- The moving half of a friction hinge at a toy figure's waist. It carries about 65 g of head and must tip 80 degrees each way.
- Datum: hinge axis, at mid width. The fixed half has a tongue 14.9 mm wide and 3.75 mm in radius, with a 0.1 mm raised seam; its 43 degree flanks start 3.85 mm below the axis.
- An acetal pin comes from the left and must turn with this part. Head: 5.4 mm across, 3.3 mm long, with a 3.04 mm key reaching 3.6 mm from the axis. Then 4.76 mm bands, a 3.98 mm land, and barbs 4.64 mm across that catch 24.7 mm from the head.
- Above sits a 30 x 15 mm plate with two grooves 15 mm apart: 4 mm round, 2.7 mm deep, 3 mm mouth.
- Torque through the pin: 0.27 N m, at most 0.46.
- The plate's face may be up to 15 mm above the axis. Indoors; 20,000 a year.

This leaf is a fork, so that the pin is held on both sides of the tongue. The gap is 15.1 mm, 0.1 mm clear on each side. Slopes of about 45 degrees run up from the knuckles and meet the other half's flanks at about 89 degrees, which makes the stop.

The pin's way is stepped. On the left are a 5.6 mm seat with a 3 mm keyway and a 4.8 mm bore that the bands pass. On the right, a 4 mm bore ends at a square ledge in a 5 mm recess, where the barbs catch. The keyway is 0.04 mm tight, so the head has no backlash. It bears on only about 2.5 mm²: at 0.46 N m that is some 65 MPa, which would bruise moist PA6, so this needs a test.

PA6 suits both the studs and the snap. The leaf is moulded with its parting in the middle of the width; one core pin from the left forms both bores in line. Pockets in the top and sides thin the block. Two studs, 15 mm apart, stand 12.5 mm above the axis.

The part in build123d (millimetres):

```python
"""Upper leaf. The leaf with the fork."""

import math
from functools import cache
from build123d import *

GRID = 15
HALF = GRID / 2
PLATE_T = 5
DRAFT = 0.5  # degrees, on the leaf's flanks
POCKET_DRAFT, POCKET_R, FLOOR_R = 1, 0.9, 0.4
WALL = 1.2
LEAD_IN = 0.3
FLARE, FLARE_L = 0.1, 0.5  # a steep lead-in, where a barb or a shoulder bears beside the bore
SEAM_W, SEAM_H = 0.3, 0.1  # the parting line
TIGHT = 0.09  # on the diameter of the studs; the moulds of all faces that grip are tuned to +-0.03
AXLE_D = 4
CHANNEL_D = 4
CHANNEL_AT = 2.1  # its centre under the face
STUD_W = CHANNEL_D + TIGHT
STUD_NECK = 2.9
STUD_H = 2.55
STUD_CORNER = 0.4  # lead-in on the head's four corners
HINGE_W = 2 * GRID
KNUCKLE_R = 3.75
SHOULDER = 3.85  # from the axis to where the slopes begin
UPPER_LAND = 4.8
UPPER_LEAF_H = HALF + PLATE_T
FORK_GAP = 15.1
TONGUE_ROOM = 3.95
KNUCKLE_BORE = 4.8
PIN_RECESS_D, PIN_RECESS_L = 5, 2
PIN_SEAT_D, PIN_SEAT_L = 5.6, 3.5  # for the pin's head, in the left knuckle
KEY_W = 3
SIDE_POCKET_Z, SIDE_POCKET_H, SIDE_POCKET_W, SIDE_POCKET_DEPTH = 4.4, 3.2, 7.1, 6
SIDE_POCKET_SLOPE, RING_R = 60, 3.6  # its floor is the ring round the pin
LEAF_POCKET_L = 8
TOP_POCKET_L, TOP_END_POCKET_W = 9.6, 3.6  # beside the upper leaf's studs
TOP_POCKET_FLOOR = TONGUE_ROOM + WALL
X = Vector(1, 0, 0)
Z = Vector(0, 0, 1)


@cache
def stud(width=STUD_W):
    """The system's stud on z = 0: its head fits the groove both ways round."""
    with BuildSketch() as outline:
        with Locations((0, CHANNEL_AT)):
            Circle(width / 2)
        Rectangle(STUD_NECK, CHANNEL_AT, align=(Align.CENTER, Align.MIN))
        Rectangle(GRID, STUD_H, align=(Align.CENTER, Align.MIN), mode=Mode.INTERSECT)
    with BuildPart() as head:
        extrude(Plane.XZ * outline.sketch, amount=STUD_W, both=True)
        extrude(Plane.YZ * outline.sketch, amount=STUD_W, both=True, mode=Mode.INTERSECT)
        across_corners = (STUD_W - STUD_CORNER) * math.sqrt(2)
        Box(across_corners, across_corners, GRID, rotation=(0, 0, 45), mode=Mode.INTERSECT)
    return head.part


@cache
def pocket(length, width, depth, angle=POCKET_DRAFT):
    """A cored pocket under z = 0."""
    with BuildPart() as cutter:
        with BuildSketch():
            RectangleRounded(length, width, POCKET_R)
        extrude(amount=-depth)
        draft(cutter.faces().filter_by(Axis.Z, reverse=True), Plane.XY, -angle)
        fillet(cutter.faces().sort_by(Axis.Z)[0].edges(), FLOOR_R)
    return cutter.part


def leaf_body(height, land):
    """A hinge leaf over its axis X: full-width knuckle, 45 degree slopes, and a square face at z = height. It is parted in the middle, where a seam shows."""
    side = [(KNUCKLE_R, 0), (KNUCKLE_R, SHOULDER), (HALF, height - land), (HALF, height + 1)]
    with BuildPart() as leaf:
        with BuildSketch(Plane.YZ) as outline:
            Polygon(*side, *[(-y, z) for y, z in reversed(side)], align=None)
            Circle(KNUCKLE_R)
        extrude(amount=HINGE_W / 2, taper=DRAFT, both=True)
        with BuildSketch(Plane.YZ):
            add(outline.sketch_local)
            offset(amount=SEAM_H, kind=Kind.INTERSECTION)
        extrude(amount=SEAM_W / 2, both=True)
        split(bisect_by=Plane.XY.offset(height), keep=Keep.BOTTOM)
        with Locations((HALF, 0, height), (-HALF, 0, height)):
            add(stud())
    return leaf.part


with BuildPart() as leaf:
    add(leaf_body(UPPER_LEAF_H, UPPER_LAND))
    with BuildSketch(Plane.XZ):  # the fork's gap, with a lead-in
        side = [(FORK_GAP / 2, TONGUE_ROOM), (FORK_GAP / 2, 2 * LEAD_IN - KNUCKLE_R), (FORK_GAP / 2 + LEAD_IN, -KNUCKLE_R)]
        Polygon(*side, *[(-x, z) for x, z in reversed(side)], align=None)
        Rectangle(FORK_GAP, GRID, align=(Align.CENTER, Align.MAX))  # runs out past the seam
    extrude(amount=HALF, both=True, mode=Mode.SUBTRACT)
    with Locations((0, 0, UPPER_LEAF_H)):
        with GridLocations(HINGE_W - 2 * WALL - TOP_END_POCKET_W, 0, 2, 1):
            add(pocket(TOP_END_POCKET_W, GRID - 2 * WALL, UPPER_LAND), mode=Mode.SUBTRACT)
        add(pocket(TOP_POCKET_L, GRID - 2 * WALL, UPPER_LAND), mode=Mode.SUBTRACT)
        add(pocket(LEAF_POCKET_L, HALF, UPPER_LEAF_H - TOP_POCKET_FLOOR), mode=Mode.SUBTRACT)
    right, left = [Plane(out * HINGE_W / 2, x_dir=Z.cross(out), z_dir=out) for out in (X, -X)]
    for end in (right, left):
        with BuildSketch(end):
            with Locations((0, SIDE_POCKET_Z)):
                Trapezoid(SIDE_POCKET_W, SIDE_POCKET_H, SIDE_POCKET_SLOPE, rotation=180)
            Circle(RING_R, mode=Mode.SUBTRACT)
        extrude(amount=-SIDE_POCKET_DEPTH, taper=POCKET_DRAFT, mode=Mode.SUBTRACT)
    with BuildSketch(left):  # the keyway opens into the pocket
        Rectangle(KEY_W, SIDE_POCKET_Z, align=(Align.CENTER, Align.MIN))
    extrude(amount=-PIN_SEAT_L, mode=Mode.SUBTRACT)
    end, cheek = HINGE_W / 2, FORK_GAP / 2
    seat, floor = PIN_SEAT_L - end, end - PIN_RECESS_L
    with BuildSketch():  # the pin's way from left to right: each step has a lead-in, and the barbs' ledge is square
        Polygon(
            (-end, 0), (-end, PIN_SEAT_D / 2 + FLARE), (FLARE_L - end, PIN_SEAT_D / 2), (seat, PIN_SEAT_D / 2),
            (seat, KNUCKLE_BORE / 2 + FLARE), (seat + FLARE_L, KNUCKLE_BORE / 2), (0, KNUCKLE_BORE / 2),
            (cheek, AXLE_D / 2 + LEAD_IN), (cheek + LEAD_IN, AXLE_D / 2), (floor, AXLE_D / 2),
            (floor, PIN_RECESS_D / 2), (end, PIN_RECESS_D / 2), (end, 0),
            align=None,
        )
    revolve(axis=Axis.X, mode=Mode.SUBTRACT)

result = leaf.part
```
